A drone's battery rack has a plastic end plate at each end of its two packs. Rods between the packs must hold these plates at a fixed distance.

- Distance between the plates' inner faces: 214 mm.
- Each plate is 2.5 mm thick there and has a 4.5 mm hole on the rod's axis. M4 button-head screws, 10 mm long, come from outside.
- The packs leave 54 mm between them; the plates' inner lips narrow this to 45 mm near the ends.
- Worst load: a 3 g shock along the rack drives both packs, 8.6 kg, against one plate. The more heavily loaded rod takes about 175 N in tension.
- The rack is lifted out often, so the screws must not work loose from bending of the plates.
- 240 rods a year; -20 to 45 °C.

The length is given, so the diameter is the main choice, and the thread in the end decides it. An 8 mm rod leaves 2 mm of wall around an M4 thread and gives the plastic plate a flat ring to seat on. That ring keeps plate and rod square to each other. Strength hardly matters: beside the thread 38 mm² remain, so 175 N is under 5 MPa.

I turn it from 6061 bar. Both ends are faced to 214 mm, because this length sets the fit of the packs between the plates. The threads are 10 mm deep; a 10 mm screw passes 2.5 mm of plate and uses 7.5 mm of them, so it clamps before it bottoms. The plastic creeps under the screw heads, so clamping alone won't keep them tight: the screws go in with medium threadlocker. The ends have 0.4 mm chamfers. At 8 mm the rod stays well clear of the packs and lips, and a plain round bar has no edge to rub on them.

The model, in CadQuery:

```python
"""Tie rod."""

import cadquery as cq

PITCH = {2.5: 0.45, 3: 0.5, 4: 0.7, 5: 0.8, 8: 1}  # M8 is the fine thread, M8x1
LEAD_IN = 0.4  # chamfer round the rod's ends
PACK_L = 210
PAD_GAP = 2
RACK_X = PACK_L / 2 + PAD_GAP
ROD_D = 8
ROD_THREAD = 10


def tap_depths(d, length):
    """How deep the tap and its drill go for a blind thread."""
    return length, length + 3 * PITCH[d]


def tapped(body, end, d, length):
    """A blind thread from the middle of an end face down, with its core hole."""
    tap, drill = tap_depths(d, length)
    body = body.faces(end).workplane().hole(d, tap)
    return body.faces(end).workplane().hole(d - PITCH[d], drill)


rod = (
    cq.Workplane("XY")
    .circle(ROD_D / 2)
    .extrude(RACK_X, both=True)
    .edges("%CIRCLE and (>Z or <Z)")
    .chamfer(LEAD_IN)
)
for end in (">Z", "<Z"):
    rod = tapped(rod, end, 4, ROD_THREAD)

result = rod
```
